After a fault trip, the breaker's opening movement has to cock the trip actuator again. A pair of identical flat pieces does this, hung on a pin of the left pole arms. Please design that piece; we need 8,000 a year.

Zero is the pin's centre with the poles open, y rearward, z up. The pin is 7.94 mm thick, and sinks 23.8 mm as the poles close, swinging up to 2.7 forward on the way. The pole arms leave 8.4 between them for both pieces.

The actuator's rod, 4 thick, lies along y at z 75, between the two pieces. Its fixed core ends at y 3. The collar on the rod has a flat face 9 across, which must be held at y 16 with the poles open. Once the pin has sunk 20, the collar must be free to come forward 8. Its spring presses with 22 to 32 N. The core contains a permanent magnet.

At z 55 to 58 the pieces pass a shelf slot, 9 wide, from y 1.5 to 22.

The piece turns the pin's 23.8 mm of lift into 8 mm of rod travel, and must get out of the way when the poles are closed.

It is blanked from 2 mm stainless 304 and tumbled smooth, since it slides on core and collar. Ordinary steel would be drawn to the magnet's core. Two pieces astride the 4 mm rod take 8.2 of the 8.4 between the arms.

The upper part is 13 wide, the distance from core to cocked collar. A ramp then narrows it by 8 over a height of 16, so lifting takes 32 x 8/16 = 16 N for the pair, before friction. Above the ramp a neck 5 wide leaves the collar its 8 mm. The neck ends at z 107; with the poles closed its tip still stands 8 above the rod's axis, so the pair stays astride the rod.

The front edge is hollowed above the eye. A straight edge from eye to tip would run up to 3.5 mm into the front of the shelf's slot. The eye has an 8.1 hole and 3.4 mm of wall.

The part in CadQuery (millimetres):

```python
"""Cocking wedge. Drawn with the poles open, from the breaker's zero: X is the brief's y, Y its z, and the pin's centre lies at (29.7, 176.9).
Once the pin has sunk 20, only the neck is before the collar."""

from math import acos, asin, atan2, cos, degrees, dist, radians, sin
import cadquery as cq


def polar(radius, angle, centre=(0, 0)):
    return (centre[0] + radius * cos(radians(angle)), centre[1] + radius * sin(radians(angle)))


def heading(a, b):
    return degrees(atan2(b[1] - a[1], b[0] - a[0]))


def turned(point, angle, centre=(0, 0)):
    return polar(dist(point, centre), heading(centre, point) + angle, centre)


def meet(a, reach_a, b, reach_b, side):
    """Where two links from a and b meet: left (1) or right (-1) of the line from a to b."""
    span = dist(a, b)
    spread = degrees(acos((reach_a**2 + span**2 - reach_b**2) / (2 * reach_a * span)))
    return polar(reach_a, heading(a, b) + side * spread, a)


def row(count, pitch, middle=0):
    return [middle + (k - (count - 1) / 2) * pitch for k in range(count)]


POLES = row(3, 95)
CARRIER_AXIS, CARRIER_SWING = (155, 72), 16
LINK_PIN = (142, 147)
POLE_AXIS = (55, 165)
ARM_R = 36
DRIVE_LINK_L = 53
TAIL_PIN = polar(28, 221)
PIN_D = 8
LINK_PIN_OPEN = turned(LINK_PIN, CARRIER_SWING, CARRIER_AXIS)
ARM_PIN = meet(POLE_AXIS, ARM_R, LINK_PIN_OPEN, DRIVE_LINK_L, -1)
ARM_OPEN = heading(POLE_AXIS, ARM_PIN)


def on_arm(point, closed_by=0):
    return polar(dist(point, (0, 0)), heading((0, 0), point) + ARM_OPEN + closed_by, POLE_AXIS)


TAIL_OPEN = on_arm(TAIL_PIN)
FRAME_Z = (40, 232)
TRIP_AXIS = (-22, 224)
HALF_SWING = 16
HALF_FLAT = 4


def paddle_at(height, face):
    """Where a fully turned paddle's face lies, in y from its shaft (negative: before it), at a height above the shaft."""
    return -(face + height * sin(radians(HALF_SWING))) / cos(radians(HALF_SWING))


SHELF_T = 3
SHELF_Z = FRAME_Z[1] + SHELF_T
COIL_AXIS = 17
PLUNGER_L = 30
NOSE_D = 6
NOSE_L = 8
STROKE = 8
POLE_FACE = 18
POLE_FLANGE = 2
PLUNGER_END = POLE_FACE + STROKE + PLUNGER_L + NOSE_L
COIL_Z = SHELF_Z + COIL_AXIS
COIL_RISE = COIL_Z - TRIP_AXIS[1]
UNDERVOLTAGE = (-42, TRIP_AXIS[0] + paddle_at(COIL_RISE - NOSE_D / 2, HALF_FLAT) + PLUNGER_END, -1, 0)
ACTUATOR = (POLES[0], UNDERVOLTAGE[1], -1, STROKE)
WEDGE_T, WEDGE_NECK, WEDGE_Z, WEDGE_TOP = 2, 5, (244, 249.5, 265.5), 284  # where the full width begins, where the ramp begins and ends
WEDGE_Y = (ACTUATOR[1] + POLE_FLANGE, ACTUATOR[1] + POLE_FLANGE + WEDGE_NECK + STROKE)


def belt(*discs):
    """An outline that runs anticlockwise round discs (centre, radius): a negative radius is a hollow."""
    following = discs[1:] + discs[:1]
    normals = [heading(a, b) - 90 + degrees(asin((ra - rb) / dist(a, b))) for (a, ra), (b, rb) in zip(discs, following)]
    centre, radius = discs[0]
    outline = cq.Workplane("XY").moveTo(*polar(radius, normals[0], centre))
    for (b, rb), into, out in zip(following, normals, normals[1:] + normals[:1]):
        wrap = (out - into) % 360 if rb > 0 else -((into - out) % 360)
        outline = outline.lineTo(*polar(rb, into, b)).threePointArc(polar(rb, into + wrap / 2, b), polar(rb, out, b))
    return outline.close()


(front, back), (low, ramp, neck), tip = WEDGE_Y, WEDGE_Z, WEDGE_NECK / 2
wedge = (
    belt((TAIL_OPEN, 7.5), ((back - 3, low), 3), ((back - 3, ramp - 0.7), 3), ((front + WEDGE_NECK + 3, neck + 0.7), -3),
         ((front + tip, WEDGE_TOP - tip), tip), ((front - 20, TAIL_OPEN[1] + 35), -20))
    .moveTo(*TAIL_OPEN)
    .circle((PIN_D + 0.1) / 2)
    .extrude(WEDGE_T)
)

result = wedge
```
